A small gearmotor must be held inside a sealed, dry plastic box. Datum: the output shaft's axis at the gearbox's front face; x outward along the shaft, y forward, z up, in mm.
- Gearbox: 37 diameter, centred on y 7, behind x 0. A 12 boss round the shaft stands 3 out of its face.
- Four M3 holes in that face, on a 31 circle about y 7, at 60°, 120°, 240° and 300° from forward.
- The box offers two posts for 2.9 screws: x −9, y 35 and 48, tops at z −23.
- Room: y −11.5 to 57, up to z 24, and out to x 14.
- A bearing in the box lines up the shaft before the last screws are tightened, so the motor must be able to shift slightly.
- Motor: 0.3 kg, 2.4 N m at stall, both ways.
- Quantity: 40,000 a year.

The posts lie in front of the gearbox and below it, so the bracket is an upright plate with one foot bent back. Stamping from galvanised strip, 1.52 mm thick, makes it with all holes in one tool. The space is dry, so zinc is protection enough.

The plate bears on the gearbox's face, with a 12.2 mm hole for the boss and four 3.4 mm holes for the M3 screws. Its upper front corner is cut off on a slant, where nothing is held.

The foot is 27 mm long and bends with an inside radius of one thickness. At stall the torque is shared between the foot and the shaft's bearing, about 41.5 mm apart. That puts 2.4 / 0.0415 = 58 N on the foot, or 29 N a screw.

The foot's holes are 3.4 mm for 2.9 mm screws. This leaves 0.25 mm each way along the shaft and fore and aft, so there the bearing can set the motor's place before the foot is screwed tight. In height the holes leave nothing, but the loose motor can turn about its shaft until the foot meets the posts, so the bearing sets the height too. If the bend or the posts are 0.2 mm out, the foot then slopes by 0.2 / 41.5 × 13 = 0.06 mm between the screws, and tightening them bends it by 0.03 mm at each. Each half of the foot is a cantilever about 9 mm long and 13.5 mm wide (I = 13.5 × 1.52³ / 12 = 3.95 mm⁴), so this takes 3 × 200,000 × 3.95 × 0.03 / 9³, or about 100 N a screw. On the shaft's bearing it leaves 100 × 13 / 41.5 = 31 N, about half of the load at stall. With the 29 N at stall, a screw carries up to 130 N, which a 2.9 mm screw in a plastic post holds.

The part in CadQuery (millimetres):

```python
"""Right motor bracket.

The axes point as in the brief, but the origin is the whole machine's: the shaft's axis meets the gearbox's face at x 80, y -109.0, z 68.
The sizes of wheels, track and gears serve only to place the shaft.
"""

import math
import cadquery as cq

WHEEL_R = 62
TRACK_BAND = 3.5
TREAD_HEIGHT = 2.5
WHEEL_GROOVES = 48
RUN_TEETH = 35
PITCH_R = WHEEL_R + TRACK_BAND / 2  # from the wheel's centre to the middle of the track's thickness
TOOTH_PITCH = 2 * math.pi * PITCH_R / WHEEL_GROOVES
WHEEL_Y = RUN_TEETH * TOOTH_PITCH / 2
AXLE_Z = WHEEL_R + TRACK_BAND + TREAD_HEIGHT
MODULE = 2
RING_TEETH = 54
PINION_TEETH = 17
CENTRES = MODULE * (RING_TEETH - PINION_TEETH) / 2
DRIVE_Y = CENTRES - WHEEL_Y
GEARBOX_X = 80
GEARBOX_OFFSET = 7
GEARBOX_PCD = 31
BRACKET_T, BRACKET_Z, BRACKET_SCREWS = 1.52, 45, [(71, -74), (71, -61)]


def polar(r, degrees):
    return r * math.cos(math.radians(degrees)), r * math.sin(math.radians(degrees))


def gearbox_holes():
    return [(DRIVE_Y + GEARBOX_OFFSET + u, AXLE_Z + v) for u, v in (polar(GEARBOX_PCD / 2, a) for a in (60, 120, 240, 300))]


BRACKET_PLATE = [(-82, BRACKET_Z + 3 * BRACKET_T), (-82, BRACKET_Z + 2 * BRACKET_T), (-55, BRACKET_Z + 2 * BRACKET_T), (-55, 62), (-86, 87), (-119, 87), (-119, BRACKET_Z + 3 * BRACKET_T)]
BRACKET_FOOT = (65, -82, -55)  # its inner edge, and from where to where it runs

t, (edge, y0, y1) = BRACKET_T, BRACKET_FOOT

plate = (
    cq.Workplane("YZ", origin=(GEARBOX_X, 0, 0))
    .polyline(BRACKET_PLATE).close()
    .pushPoints([(DRIVE_Y, AXLE_Z)]).circle(6.1)
    .pushPoints(gearbox_holes()).circle(1.7)
    .extrude(t)
)

bend_x, bend_z = GEARBOX_X - t, BRACKET_Z + 2 * t
outer_x, outer_z = polar(2 * t, -45)
inner_x, inner_z = polar(t, -45)
foot = (
    cq.Workplane("XZ", origin=(0, y0, 0))
    .moveTo(edge, BRACKET_Z)
    .lineTo(bend_x, BRACKET_Z)
    .threePointArc((bend_x + outer_x, bend_z + outer_z), (bend_x + 2 * t, bend_z))
    .lineTo(bend_x + t, bend_z)
    .threePointArc((bend_x + inner_x, bend_z + inner_z), (bend_x, bend_z - t))
    .lineTo(edge, BRACKET_Z + t)
    .close()
    .extrude(y0 - y1)
)

screw_holes = (
    cq.Workplane("XY", origin=(0, 0, BRACKET_Z))
    .pushPoints(BRACKET_SCREWS)
    .circle(3.4 / 2)
    .extrude(t)
)

result = plate.union(foot).cut(screw_holes)
```
